Behind the hinge side of a cabinet's front, this member holds the fixing screws below a flush door. Take z = 0 at the back of the front's 2.5 mm trim, x = 0 on the screw line, outward positive, and y = 0 at mid-height.

The trim's opening ends at x = 14.5. The shut door's back is at z = 0 and reaches x = 12. Truss head 10-32 screws, 12.6 mm across and 3.4 mm high, stand at y = ±350 and -195, and must stay reachable with the door open. They draw the frame onto a channel at z = -7.2. Two hinges at y = ±276.5 have arms 42 mm wide, which pass through the frame's plane outward of x = 7, and knuckles 70 mm long at x = 28. The 5 kg door loads them with a couple of 16 N each way. The member is fixed to the trim, whose back has dimples 5 mm across and 0.4 mm high at x = 22, y = ±177 and ±390 to locate it. 4,000 a year, indoors.

The screws need a seat deeper than their heads, yet open to a screwdriver once the door swings away. A trough 6 mm deep does that: the heads end 2.6 mm below the door, and the trough's underside meets the channel at 7.2 mm.

I form the whole section from 1.2 mm cold-rolled steel. Outward of the trough a flat flange runs behind the trim for plug welds. Inward, a ridge at z = 0 backs the door, and a 9 mm leg turned down stiffens the long edge. The frame is 796 mm long.

The screws pass through slots 39 x 7 mm, which leave room to line up the front along its height. There are six slots, of which these screws use three.

Notches 45 mm wide clear the hinge arms by 1.5 mm a side, and wider ones clear the knuckles. Weld holes 46 mm either side of each hinge lead the door's load into the frame.

The part in FreeCAD (millimetres):

```python
"""Hinge frame."""

import FreeCAD as App
import Part
from FreeCAD import Vector
from math import atan2, cos, degrees, radians, sin, tan

SIDES = (-1, 1)
TRIM_T = 2.5
OPENING_W = 327
DOOR_SIDE_GAP = 2.5
FRAME_T, FRAME_L = 1.2, 796
FRAME_IN, FRAME_OUT, FRAME_LEG = 131, 180, 9
TROUGH_X, TROUGH_D, TROUGH_SLOPE = (142, 158), 6, 60
SLOT_X, SLOT_Y, SLOT = 149, (87, 202, 350), (39, 7)
WELD_X = 171
WELD_Y = 390
WELD_HOLE = 6
SIDE_WELD_Y = (177, WELD_Y)
DOOR_OPEN = 123.5
PIN_D = 6
PIN_L = 70
LEAF_T = 3
PIN_DOWN = LEAF_T + PIN_D / 2
HINGE_X = OPENING_W / 2 - DOOR_SIDE_GAP + (PIN_DOWN + TRIM_T) * tan(radians(DOOR_OPEN / 2))  # of the pins: the open door's edge lands on the trim
HINGE_Y = 276.5
HINGE_NOTCH_X, HINGE_NOTCH_W = 144.5, 45
KNUCKLE_ROOM = PIN_DOWN + 2
KNUCKLE_NOTCH_X, KNUCKLE_NOTCH_W = HINGE_X - KNUCKLE_ROOM, PIN_L + 4
STOP_WELD_DY = 46  # a weld on each side of a hinge leads the open door's load into the frame
HINGE_WELD_Y = (*SIDE_WELD_Y, HINGE_Y - STOP_WELD_DY, HINGE_Y + STOP_WELD_DY)


def way(angle):
    return Vector(cos(radians(angle)), 0, sin(radians(angle)))


def line(a, b):
    return Part.LineSegment(a, b).toShape()


def strip_section(start, heading, steps, t):
    """Section of a bent strip, whose metal lies left of the path. Steps: (flat, bend to the left, inner radius)."""
    here = start
    first = line(here, here + way(heading + 90) * t)
    right_side, left_side = [], []
    for flat, bend, radius in steps:
        left, ahead = way(heading + 90), here + way(heading) * flat
        right_side.append(line(here, ahead))
        left_side.append(line(here + left * t, ahead + left * t))
        here = ahead
        if bend:
            reach = radius + t if bend > 0 else -radius
            centre = here + left * reach
            for edges, r in ((right_side, reach), (left_side, reach - t)):
                edges.append(Part.Arc(*[centre - way(heading + 90 + bend * k) * r for k in (0, 0.5, 1)]).toShape())
            heading += bend
            here = centre - way(heading + 90) * reach
    last = line(here, here + way(heading + 90) * t)
    return Part.Face(Part.Wire([first] + right_side + [last] + left_side[::-1]))


def folded(corners, t):
    """Section of a sheet folded at these corners, to an inner radius of one thickness; its metal lies to their left."""
    legs = [b - a for a, b in zip(corners, corners[1:])]
    headings = [degrees(atan2(leg.z, leg.x)) for leg in legs]
    bends = [(b - a + 180) % 360 - 180 for a, b in zip(headings, headings[1:])] + [0]
    setbacks = [0] + [(2 * t if bend > 0 else t) * tan(radians(abs(bend) / 2)) for bend in bends]
    steps = [(leg.Length - setbacks[k] - setbacks[k + 1], bends[k], t) for k, leg in enumerate(legs)]
    return strip_section(corners[0], headings[0], steps, t)


def frame_section():
    """Weld flange, trough, the ridge that the door shuts on, and the leg that stiffens the inner edge. x = 0 is the slots' line."""
    run = TROUGH_D / tan(radians(TROUGH_SLOPE))
    path = [(FRAME_OUT, 0), (TROUGH_X[1] + run, 0), (TROUGH_X[1], -TROUGH_D), (TROUGH_X[0], -TROUGH_D), (TROUGH_X[0] - run, 0),
            (FRAME_IN, 0), (FRAME_IN, -FRAME_LEG)]
    return folded([Vector(x - SLOT_X, 0, z) for x, z in path], FRAME_T)


def slot(y):
    """Cutter for a slot along y, through the trough's floor."""
    r = SLOT[1] / 2
    h = SLOT[0] / 2 - r
    z = -TROUGH_D
    outline = Part.Wire([
        line(Vector(r, y - h, z), Vector(r, y + h, z)),
        Part.Arc(Vector(r, y + h, z), Vector(0, y + h + r, z), Vector(-r, y + h, z)).toShape(),
        line(Vector(-r, y + h, z), Vector(-r, y - h, z)),
        Part.Arc(Vector(-r, y - h, z), Vector(0, y - h - r, z), Vector(r, y - h, z)).toShape(),
    ])
    return Part.Face(outline).extrude(Vector(0, 0, -FRAME_T))


frame = frame_section().translated(Vector(0, -FRAME_L / 2, 0)).extrude(Vector(0, FRAME_L, 0))
for side in SIDES:
    for y in SLOT_Y:
        frame = frame.cut(slot(side * y))
    for y in HINGE_WELD_Y:
        frame = frame.cut(Part.makeCylinder(WELD_HOLE / 2, FRAME_T, Vector(WELD_X - SLOT_X, side * y, -FRAME_T)))

for side in SIDES:
    for x, wide in ((HINGE_NOTCH_X, HINGE_NOTCH_W), (KNUCKLE_NOTCH_X, KNUCKLE_NOTCH_W)):
        corner = Vector(x - SLOT_X, side * HINGE_Y - wide / 2, -FRAME_LEG)
        frame = frame.cut(Part.makeBox(FRAME_OUT - x, wide, FRAME_LEG, corner))

result = frame.removeSplitter()
Part.show(result)
```
